- This piece closes the trough in the lower jaw of a split current transformer. It forms the floor and cheeks of the cable window and keeps a sprung core half from jumping out when the jaw opens.
- Datum: the split plane at the window's centre, z up, y along the cable.
- Window to leave free: 42.6 mm wide at the datum, 29 mm deep, with 6 mm corners and sides leaning in by 0.5°.
- Core: its legs are 45 mm apart inside and 21 mm wide. The rising yoke must stop at z = -29.8, where it still pushes with 12 N.
- The upper core's legs enter from above at the same place.
- Housing: nylon, rim at z = -0.5. Its recess is 24.2 mm long in y at the rim, with ledges from y = ±11.2 outward, and reaches x = ±24.4 at the top.
- Indoors, flame-retardant; 30,000 a year.

A window floor at -29 and a core stop at -29.8 leave 0.8 mm, so the liner is an even 0.8 mm U. It is moulded in the same flame-retardant nylon as the housing, because the two have to weld.

It is 24 mm long at the top, 0.1 mm clear of the recess at each end. Ridges 0.3 mm high run along both edges of the floor and melt into the ledges under ultrasound. The weld holds the core's 12 N without screws or clips in the window.

Thin cheeks would be free to lean at their tops. Four small ears, 1.2 mm thick, reach out to x = ±24.3 and are welded as well. They lie beyond y = ±11.1, outside the 21 mm core, so the legs pass between them. The cheeks' top edges are bevelled there to lead the upper legs in.

The model, in CadQuery:

```python
"""Lower liner."""

from math import radians, tan
import cadquery as cq

LOW_DRAFT = 0.5
LOW_SLOPE = tan(radians(LOW_DRAFT))
PLAY, CORE_PLAY = 0.2, 0.3
WINDOW_X = 21.3
TROUGH_H, TROUGH_R = 29, 6
LINER_T, FOOT_T, LIP = 0.8, 1.2, 0.7  # the liners lie in rebates behind a lip
WELD_H, WELD_ANGLE, WELD_X, EAR_X = 0.3, 40, 20, 24.4  # ridges on the liners, drawn into the ledges that they melt into
LOWER_X = 29.6
LOWER_Y = 12.8
LOWER_H = 41.5
SIDE_WALL = 1.6
RIM_Z = -0.5  # the housing's rim lies below the split, so that the jaw can be pressed a little past shut to catch
CORE_X = 22.5


def outline(grow=0):
    """The lower half of the window, seen along y."""
    x, depth = WINDOW_X + grow, TROUGH_H + grow
    lean = depth * LOW_SLOPE
    corners = [(-x, 0), (lean - x, -depth), (x - lean, -depth), (x, 0), (-x, 0)]
    return cq.Sketch().polygon(corners).vertices("<Y").fillet(TROUGH_R + grow)


def window(grow=0):
    """The lower half of the window, right through along y."""
    return cq.Workplane("XZ").placeSketch(outline(grow)).extrude(LOWER_Y, both=True)


def weld_ridges(y, foot_z):
    """A liner's energy directors, as moulded: along both edges of its bow, and under its four ears"""
    base = WELD_H * tan(radians(WELD_ANGLE))
    flank = (
        cq.Workplane("XZ", origin=(0, -y, 0))
        .placeSketch(
            outline(LINER_T + WELD_H),
            outline(LINER_T).moved(cq.Location(cq.Vector(0, 0, base))),
        )
        .loft()
    )
    ridges = flank.union(flank.mirror("XZ", (0, -y, 0)))
    ridges = ridges.intersect(cq.Workplane("XY").box(2 * WELD_X, 2 * LOWER_Y, 2 * LOWER_H))
    for x in (CORE_X, PLAY - EAR_X):
        foot = (
            cq.Workplane("YZ", origin=(x, -y - PLAY, foot_z))
            .polyline([(base, 0), (-base, 0), (0, -WELD_H)])
            .close()
            .extrude(EAR_X - PLAY - CORE_X)
        )
        ridges = ridges.union(foot)
    return ridges.union(ridges.mirror("XZ"))


def lower_prism(y):
    """A drafted block that hangs from the lower housing's rim."""
    bottom = -LOWER_H - 1
    low_y = y - (RIM_Z - bottom) * LOW_SLOPE
    return (
        cq.Workplane("YZ")
        .polyline([(-y, RIM_Z), (-low_y, bottom), (low_y, bottom), (y, RIM_Z)])
        .close()
        .extrude(LOWER_X, both=True)
    )


def lower_liner_blank(play=0):
    # its ears are welded too, and hold the tops of the cheeks
    ears = cq.Workplane("XY", origin=(0, 0, RIM_Z)).box(2 * (EAR_X - play), 2 * LOWER_Y, 2 * FOOT_T)
    return window(LINER_T).union(ears).intersect(lower_prism(LOWER_Y - LIP - play))


def leg_mouths():
    """Room for the upper core's legs between the lower liner's ears, with a lead-in on the cheeks"""
    back = WINDOW_X + LINER_T
    mouth = (
        cq.Workplane("XZ")
        .polyline([
            (back - CORE_PLAY, RIM_Z),
            (back - PLAY / 4, RIM_Z - FOOT_T),
            (LOWER_X, RIM_Z - FOOT_T),
            (LOWER_X, RIM_Z),
        ])
        .close()
        .extrude(LOWER_Y - SIDE_WALL - PLAY / 2, both=True)
    )
    return mouth.union(mouth.mirror("YZ"))


result = (
    lower_liner_blank(PLAY / 2)
    .union(weld_ridges(LOWER_Y - (SIDE_WALL + LIP) / 2 - TROUGH_H * LOW_SLOPE, RIM_Z - FOOT_T))
    .cut(window())
    .cut(leg_mouths())
)
```
